The clapper of a counter bell hangs on a 2.5 mm pin between bosses 7.2 mm apart and strikes the gong's lip from inside. All sizes are from the pin's axis. A 2 mm wire eye, 4 mm high inside, pushes down with a flat that lies 5.5 to 8 mm to one side; its underside travels from 4.25 mm above to 1.75 mm below. The gong's inner lip is 31.2 mm out on the other side and 12 mm down. At the end of the push the clapper must be 1 to 4 mm short of the gong and coast the rest. Its weight must then lift the 4.2 g plunger back. At rest it hangs in an opening 8 mm wide at 18 mm down, 22 mm at 23 mm and 9 mm at 31 mm. Slaps drive the plunger at over 1 m/s. It runs dry indoors; 3,000 a year.

A 7 mm arm working 3 mm above and below level turns the 6 mm push into 51° of swing. With 35 mm from pivot to tip, the bob then stops about 2.5 mm short of the gong and coasts 6.5° to the lip.

The arm is set so that the clapper rests 9° off vertical. Its 16 g gives about 38 g·mm there, against 27 g·mm for the plunger.

Investment casting in brass forms stem, bob and forked arm together. Two cheeks 2.6 mm apart hold a 2.5 mm bar for the wire eye and keep the eye from turning. The 6.8 mm hub is then drilled and reamed to 2.6 mm, located from the bar so that the arm length holds.

The stem narrows to 3.6 mm at its waist, 12 mm below the pin, so it is made 8.2 mm deep there in the plane of the swing, about seven times the bending strength of a round stem. I still expect it to start yielding at 1.5 to 2 m/s; that needs a test.

The model, in FreeCAD:

```python
"""Clapper."""

import math

import FreeCAD as App
import Part
from FreeCAD import Vector

STROKE = 6
CLAPPER_L = 35
STEM = [(-3, 4.6, 5.2), (-6, 5.2, 7.2), (-9, 4.4, 8), (-12, 3.6, 8.2), (-15, 4, 8.2), (-18, 5.6, 8), (-21, 6.4, 7.8), (-24, 6.8, 7.6)]
HUB_D, HUB_W, HUB_BORE, HUB_NECK = 6, 6.8, 2.6, 3
ARM, ARM_W, BAR_D, BAR_RISE = 7, 5, 2.5, STROKE / 2  # the arm works equally above and below level
FORK_W, FORK_ROOT = 2.6, -2  # slot between the cheeks, for the rod's eye
HANG = 9
ARM_ANGLE = HANG + math.degrees(math.asin(BAR_RISE / ARM))

arm_y = ARM * math.cos(math.radians(ARM_ANGLE))
arm_z = ARM * math.sin(math.radians(ARM_ANGLE))

X, Z = Vector(1, 0, 0), Vector(0, 0, 1)


def slot(start, end, width, normal):
    """Outline of a round-ended slot, from one end's centre to the other's."""
    along = (end - start).normalize() * (width / 2)
    side = normal.cross(along)
    return Part.Wire([
        Part.LineSegment(start + side, end + side).toShape(),
        Part.Arc(end + side, end + along, end - side).toShape(),
        Part.LineSegment(end - side, start - side).toShape(),
        Part.Arc(start - side, start - along, start + side).toShape(),
    ])


def radius_arc(start, end, radius):
    """Short arc in the XZ plane; a positive radius bulges to the left of its travel."""
    chord = end - start
    sag = abs(radius) - math.sqrt(radius**2 - (chord.Length / 2) ** 2)
    left = Vector(-chord.z, 0, chord.x).normalize()
    middle = (start + end) * 0.5 + left * math.copysign(sag, radius)
    return Part.Arc(start, middle, end).toShape()


# Hub and arm, slotted into two cheeks that the bar joins
side_x = -HUB_W / 2
pivot = Vector(side_x, 0, 0)
hub = Part.Face(slot(Vector(side_x, 0, -HUB_NECK), pivot, HUB_D, X)).extrude(X * HUB_W)
arm = Part.Face(slot(pivot, Vector(side_x, arm_y, arm_z), ARM_W, X)).extrude(X * HUB_W)
fork = Part.makeBox(FORK_W, 3 * ARM, 2 * ARM, Vector(-FORK_W / 2, -1.5 * ARM, FORK_ROOT))
bar = Part.makeCylinder(BAR_D / 2, FORK_W, Vector(-FORK_W / 2, arm_y, arm_z), X)

# Stem and bob
sections = [
    slot(Vector(0, -(depth - width) / 2, z), Vector(0, (depth - width) / 2, z), width, Z)
    for z, width, depth in STEM
]
stem = Part.makeLoft(sections, True, False, False, 8)

start = Vector(0, 0, -CLAPPER_L)
edges = []
point = start
for x, z, radius in [  # radius 0 is a straight line
    (0.9, -34.6, -1.2),
    (4.2, -30, 0),
    (6.4, -28.8, 8),
    (7.1, -28, -0.9),
    (7.1, -26.5, 0),
    (6.8, -25.9, -0.75),  # tangent to the line before it
    (3, -22.3, 18),
    (0, -22.3, 0),
]:
    end = Vector(x, 0, z)
    if radius:
        edges.append(radius_arc(point, end, radius))
    else:
        edges.append(Part.LineSegment(point, end).toShape())
    point = end
edges.append(Part.LineSegment(point, start).toShape())
bob = Part.Face(Part.Wire(edges)).revolve(Vector(0, 0, 0), Z, 360)

bore = Part.makeCylinder(HUB_BORE / 2, 2 * HUB_W, Vector(-HUB_W, 0, 0), X)

result = hub.fuse(arm).cut(fork).fuse(bar).fuse(stem).fuse(bob).cut(bore).removeSplitter()
Part.show(result)
```
